Where a lead leaves a potted polycarbonate box, this part closes the wall above it, seals it and holds it.

- Datum: the lead's axis and the wall's inner face. The wall is 2 mm thick and leans outward by 1° as it rises, with a notch open to the rim, 8.1 mm above the axis. It is 10 mm wide at the axis and widens upward by 1° a side.
- The lead is 5.7 mm in diameter. A silicone sleeve on it, 8 mm across with a 1.2 mm wall, runs from 5.4 mm inside the face to 2.6 mm outside.
- The box has the lower half of each bore, and a saddle 1.5 mm thick, 5.4 mm inside the wall.
- Live metal starts 10 mm inside. Potting rises 6.6 mm above the axis.
- A lid slides down outside the wall.
- -40 to +85 °C, IP68, self-extinguishing. No screws.
- 1,000,000 a year.

The part is moulded in flame-retardant polycarbonate, like the box, so that it can be welded in ultrasonically.

One piece of it fills the notch, with the same 1° taper, so it wedges home as it is pressed down. It ends flush with the wall outside and at the rim, and the lid passes. Behind the wall it widens to 13 mm and laps 1.5 mm past each side of the notch, which stops it being pulled out and lengthens the path for water. This inner piece stops level with the potting.

Two half bores do the work. Over the sleeve the bore is 7.5 mm, which leaves 0.9 mm round the lead for a 1.2 mm wall: a squeeze of a quarter. Further in, a 1.5 mm jaw bored to 5 mm grips the 5.7 mm jacket against the saddle.

Two pilots, 2 mm deep, drop between saddle and wall with 0.1 mm of play and place the part before welding.

Moulded line to line with the box, the part would have no plastic left over to melt. So each of the four flats that land on the saddle and on the notch's floor has a ridge 0.4 mm high, pointed at 60°, to start the weld. It runs along the middle of the saddle or the wall, and stops 0.2 mm short of the flat's ends to leave the melt some room.

Until the ridges melt, the part stands 0.4 mm high, with its pilots 1.6 mm deep. That frees its tapered sides by only 0.007 mm each, so in a tight notch they rub first and melt too, as in a shear joint.

CAD program (FreeCAD, mm):

```python
"""Cable clamp. Wedged in the wall's notch and lapped behind it, it squeezes the seal; its jaw grips the jacket on the saddle.

x counts outward from the box's middle and z up from its underside: the lead's axis is at y = 0, z = 6.4,
and at that height the wall's inner face is at x = 40.4.
"""

import FreeCAD as App
import Part
from FreeCAD import Vector
from math import radians, tan

LID_W = 88
LID_L = 84
SKIRT_T = 1.2
LID_PLAY = 0.3
BOX_W, BOX_L = LID_W - 2 * (SKIRT_T + LID_PLAY), LID_L - 2 * (SKIRT_T + LID_PLAY)
BOX_H = 14.5
BOX_WALL = 2
DRAFT = 1
POT_Z = 13
SEAT_Z = 4.5
TERMINAL_W = 29
TERMINAL_T = 0.8
TERMINAL_GAP = 2
TERMINAL_Z = SEAT_Z + TERMINAL_T
TERMINAL_EDGE = TERMINAL_GAP / 2 + TERMINAL_W
JAW_X, JAW_T, JAW_BORE, NOTCH_W, CLAMP_W = 33.5, 1.5, 5, 10, 13  # the cable clamp
PILOT_W, PILOT_H, PILOT_PLAY = 2, 2, 0.1
RIDGE_H, RIDGE_ANGLE, RIDGE_INSET = 0.4, 60, 0.2  # the ridges that start the weld
SEAL_X = JAW_X + JAW_T
SEAL_BORE = 7.5
CORE_D = 2.4
CABLE_Z = TERMINAL_Z + CORE_D / 2 - 0.1  # the lead's core lies on a terminal in the box, and its weld there flattens it
SIDES = (-1, 1)


def drafted_block(x_min, x_max, width, bottom, top):
    """A block centred on y = 0, sized at its bottom and widening upwards by the draft."""
    grow = (top - bottom) * tan(radians(DRAFT))
    block = Part.makeWedge(
        x_min, bottom, -width / 2, -width / 2 - grow, x_min - grow,
        x_max, top, width / 2, width / 2 + grow, x_max + grow,
    )
    # a wedge rises along y: stand it up
    return block.rotated(Vector(0, 0, 0), Vector(1, 0, 0), 90)


def box_form(inset, floor):
    """The box's drafted shape, so far inside its outer face, from a height to the rim. Its corners, far from the clamp, are square."""
    inset += (BOX_H - floor) * tan(radians(DRAFT))
    return drafted_block(inset - BOX_W / 2, BOX_W / 2 - inset, BOX_L - 2 * inset, floor, BOX_H)


def cable_way(diameter, start):
    way = Part.makeCylinder(diameter / 2, BOX_W / 2)
    way.Placement = App.Placement(Vector(start, 0, CABLE_Z), App.Rotation(Vector(0, 1, 0), 90))
    return way


def clamp_form(width):
    """A drafted block from the cable's axis to the rim."""
    return drafted_block(JAW_X, JAW_X + BOX_W / 2, width, CABLE_Z, BOX_H)


def clamp_bores():
    return [cable_way(JAW_BORE, TERMINAL_EDGE), cable_way(SEAL_BORE, SEAL_X)]


def weld_ridge(x, y, length):
    """A pointed ridge along y, under a flat at the height of the cable's axis."""
    half = RIDGE_H * tan(radians(RIDGE_ANGLE / 2))
    corners = [Vector(x + dx, y - length / 2, CABLE_Z - drop) for dx, drop in ((-half, 0), (half, 0), (0, RIDGE_H), (-half, 0))]
    return Part.Face(Part.makePolygon(corners)).extrude(Vector(0, length, 0))


pilot_l = BOX_W / 2 - BOX_WALL - (BOX_H - CABLE_Z) * tan(radians(DRAFT)) - SEAL_X - PILOT_PLAY
clamp = clamp_form(CLAMP_W).common(box_form(BOX_WALL, 0))
clamp = clamp.fuse(clamp_form(NOTCH_W)).removeSplitter()
clamp = clamp.common(box_form(0, 0))
clamp = clamp.cut(box_form(BOX_WALL, POT_Z))

# pilots, between saddle and wall
pilot_x = SEAL_X + PILOT_PLAY
shrink = PILOT_H * tan(radians(DRAFT))
pilot = drafted_block(
    pilot_x + shrink, pilot_x + pilot_l - shrink, PILOT_W - 2 * shrink, CABLE_Z - PILOT_H, CABLE_Z
)
pilots = [pilot.translated(Vector(0, s * (CLAMP_W - PILOT_W) / 2, 0)) for s in SIDES]
# ridges, along the middle of the saddle and of the wall; they melt away in the weld, and all else is drawn as welded
flats = [(JAW_X + JAW_T / 2, JAW_BORE, CLAMP_W), (pilot_x + pilot_l + BOX_WALL / 2, SEAL_BORE, NOTCH_W)]
ridges = [weld_ridge(x, s * (width + bore) / 4, (width - bore) / 2 - 2 * RIDGE_INSET) for x, bore, width in flats for s in SIDES]
clamp = clamp.multiFuse(pilots + ridges).removeSplitter()

for bore in clamp_bores():
    clamp = clamp.cut(bore)

result = clamp.removeSplitter()
Part.show(result)
```
